One shaft carries a pump's whole rotor, from impeller to fan. Stations count from the motor's face, positive toward the pump: a 22.225 mm impeller bore with a 4.76 mm key and 3/8-16 end screw, shaft end at 108 mm; a sleeve of 25.4 mm bore on a shoulder at 35; a stretched rubber deflector of 28 mm bore at 14; a 6206 bearing (30 mm bore) from -13 to -29, with circlip; a 36 mm grounding ring near -37; a rotor core of 32 mm bore from -80 to -180; a 6203 bearing (17 mm) from -229 to -241; a fan from -258 to -278, with a 15 mm circlip. It turns at 1,750 rpm with 8.1 N m, an estimated 24 N m at starting, and 950 N of thrust toward the fan. The air gap is 0.35 mm, and sleeve and O-rings keep water off. Yearly: 3,000.

Since it doesn't stand in the water, the shaft can be plain C45 instead of stainless steel. It is turned, milled, and ground between centres, so all seats share one axis and the 0.35 mm air gap stays even. A plain fan end and a straight thread mouth would give those centres no seat. So the fan end has a 60° centre hole, 6.7 mm across at the mouth, and the end thread a 60° countersink, 12 mm across, which leaves a seat 1.2 mm wide round the thread.

The thickest part is a 36 mm collar between front bearing and rotor core. From there the diameters fall toward both ends, so bearings, core and sleeve slide freely to their seats. The collar's two faces locate bearing and core. The core's seat is 32.05 mm, 0.05 mm tight, for shrinking on.

Bores and bearings set the diameters, not strength. Counting only the 17 mm core under the keyseat, less the end thread's 12 mm mouth, starting torque gives 24,000 / 725 mm³ = 33 MPa. The thrust passes through the front circlip's groove, 28.6 mm across: 950 / (π/4 × (30² − 28.6²)) = 15 MPa.

A flat 6 mm from the axis drives the fan. The whole shaft is 390 mm long.

The model, in CadQuery:

```python
"""Shaft. Its origin is on the motor face."""

import cadquery as cq

UNC_3_8 = (9.525, 1.588, 8.0)  # 3/8-16 UNC
CHAMFER = 0.8
SHAFT_END = 108
IMPELLER_SEAT_D = 22.2
SLEEVE_STEP = 51
SLEEVE_SEAT_D = 25.37
SLEEVE_SHOULDER, SHAFT_NECK_D = 35, 29.36
KEY = 4.76
KEY_FLOOR = 8.5
KEYSEAT_LONG = 42
SHAFT_TAPPED = (22, 27)
FAN_CENTRE = (6.7, 3.15, 7)  # centre hole in the fan end: mouth, pilot, depth
THREAD_CENTRE = 12  # mouth of the end thread's countersink
FRAME_FRONT = -3
FRAME_LONG = 232
FRAME_BACK = FRAME_FRONT - FRAME_LONG
FRONT_BEARING, FRONT_BEARING_AT = (30, 40.2, 62, 16, 9.525, 9), -29  # 6206: bore, inner ring, outside, width, ball, balls
REAR_BEARING = (17, 24.4, 40, 12, 6.75, 8)
REAR_SHOULDER = -8
WAVE_HIGH = 1.9
REAR_BEARING_AT = FRAME_BACK + REAR_SHOULDER + WAVE_HIGH
FRONT_CLIP = (28.6, 1.5, 5, 3.5, 2, 4, 4.2)  # DIN 471: groove, thickness, lug, back, plier hole, lug width, gap
FAN_CLIP = (14.3, 1, 3.6, 2.2, 1.7, 3.4, 3.3)
FRONT_SHOULDER = FRONT_BEARING_AT + FRONT_BEARING[3]
CORE_FRONT = -80
CORE_LONG = 100
ROTOR_BORE, ROTOR_TIGHT, COLLAR_D, TAIL_D = 32, 0.05, 36, 23
FAN_AT = -258
FAN_BORE = 15
FAN_FLAT = 6
FAN_HUB = 20


def tapped(thread, deep, drilled):
    """The room of a tapped hole that runs down Z."""
    drill = cq.Workplane("XY").circle(thread[2] / 2).extrude(-drilled)
    return cq.Workplane("XY").circle(thread[0] / 2).extrude(-deep).union(drill)


def ring(bore, outside, thick):
    return cq.Workplane("XY").circle(outside / 2).circle(bore / 2).extrude(thick)


def centre_seat(across, z, inward):
    """The room of a 60 degree seat for a lathe centre, from the shaft's end at z inward (1 or -1 along Z)."""
    return cq.Solid.makeCone(across / 2, 0, across / 2 * 3**0.5, cq.Vector(0, 0, z), cq.Vector(0, 0, inward))


SHAFT_STEPS = {
    "impeller seat": (IMPELLER_SEAT_D, SLEEVE_STEP, CHAMFER),
    "sleeve seat": (SLEEVE_SEAT_D, SLEEVE_SHOULDER, 1),
    "neck": (SHAFT_NECK_D, -6, 0.2),
    "front bearing seat": (FRONT_BEARING[0] + 0.01, FRONT_BEARING_AT, 0.3),
    "collar": (COLLAR_D, CORE_FRONT, 0.2),
    "rotor seat": (ROTOR_BORE + ROTOR_TIGHT, CORE_FRONT - CORE_LONG - 2, 1),
    "tail": (TAIL_D, REAR_BEARING_AT + REAR_BEARING[3], 0.2),
    "rear bearing seat": (REAR_BEARING[0] + 0.01, REAR_BEARING_AT - 1, 0.3),
    "rear neck": (REAR_BEARING[0] - 0.7, FAN_AT, 0.1),
    "fan end": (FAN_BORE, FAN_AT - FAN_HUB - 4, CHAMFER),
}
SHAFT_GROOVES = [(FRONT_CLIP[0], FRONT_CLIP[1] + 0.1, FRONT_SHOULDER), (FAN_CLIP[0], FAN_CLIP[1] + 0.1, FAN_AT - FAN_HUB - FAN_CLIP[1] - 0.1)]

shaft = cq.Workplane("XY")
start = SHAFT_END
for d, end, edge in SHAFT_STEPS.values():
    step = (
        cq.Workplane("XY", origin=(0, 0, end))
        .circle(d / 2)
        .extrude(start - end)
        .faces(">Z" if end >= CORE_FRONT else "<Z")
        .edges()
        .chamfer(edge)
    )
    shaft = shaft.union(step)
    start = end

for d, wide, z in SHAFT_GROOVES:
    shaft = shaft.cut(ring(d, COLLAR_D, wide).translate((0, 0, z)))

keyseat = (
    cq.Workplane(cq.Plane(origin=(0, KEY_FLOOR, SHAFT_END), xDir=(0, 0, 1), normal=(0, 1, 0)))
    .slot2D(2 * KEYSEAT_LONG, KEY)
    .extrude(KEY)
)
shaft = shaft.cut(keyseat)

# the flat that drives the fan
flat = cq.Workplane("XY", origin=(0, FAN_FLAT, FAN_AT - 2 * FAN_HUB)).box(
    FAN_BORE, 3, 2 * FAN_HUB, centered=(True, False, False)
)
shaft = shaft.cut(flat)

shaft = shaft.cut(tapped(UNC_3_8, *SHAFT_TAPPED).translate((0, 0, SHAFT_END)))

# seats for the centres between which the shaft is turned and ground
mouth, pilot, deep = FAN_CENTRE
fan_end = SHAFT_STEPS["fan end"][1]
shaft = shaft.cut(cq.Workplane("XY", origin=(0, 0, fan_end)).circle(pilot / 2).extrude(deep))
shaft = shaft.cut(centre_seat(mouth, fan_end, 1))
shaft = shaft.cut(centre_seat(THREAD_CENTRE, SHAFT_END, -1))

result = shaft
```
